The rear half of a carrier's turning deck has crosswise square tubes, 60 mm wide, at 320, 468 and 616 mm behind the carrier's datum, and an end tube at 765. Their undersides are at z 655 above ground. A machine foot can put 7.4 kN on any one of them.

Your part runs lengthwise beneath, 235 mm from the centreline, and passes half of such a load to the neighbouring tubes. It is welded to all four. As the deck turns, it sweeps over a cover whose screws reach z 588; leave 15 mm there, and 3 mm for a strap under your part. The deck lives outdoors. Two per carrier make 200 a year.

Between the tubes and the cover there are 67 mm, less 18 for strap and clearance, so 49 remain. A 40 mm square tube fits and is sold everywhere. A flat bar on edge, as high and as heavy, would be only 0.6 times as stiff and could tip sideways at the welds.

Half a foot's load, 3.7 kN, bends it between two tubes 296 mm apart: 3.7 × 296 / 4 = 274 N m. With a 3 mm wall the section has about 4.7 cm³, so the stress is 59 MPa. S355 has ample reserve, and the same grade as the deck keeps welding simple.

It is sawn square to 458 mm, from the middle of the first tube to 13 mm past the middle of the end tube. Both ends therefore lie under steel, with room for a weld. There are no holes.

The part in OpenSCAD (millimetres):

```openscad
// Rear stiffener.

$fn = 96;

SWIVEL_X = -60;
TUBE = 60;
CENTRE_HALF = 230;
STIFFENER = 40;
STIFFENER_WALL = 3;
STIFFENER_X = [-778, SWIVEL_X - CENTRE_HALF - TUBE / 2];

module rounded_rectangle(w, h, r) {
    offset(r = r)
        square([w - 2 * r, h - 2 * r], center = true);
}

module box_section(w, h, wall, r) {
    difference() {
        rounded_rectangle(w, h, r);
        rounded_rectangle(w - 2 * wall, h - 2 * wall, r - wall);
    }
}

// Along x, about its own axis.
module square_tube(size, wall, r, start, end) {
    translate([start, 0, 0])
        rotate([90, 0, 90])
            linear_extrude(height = end - start)
                box_section(size, size, wall, r);
}

square_tube(STIFFENER, STIFFENER_WALL, 2 * STIFFENER_WALL, STIFFENER_X[0], STIFFENER_X[1]);
```
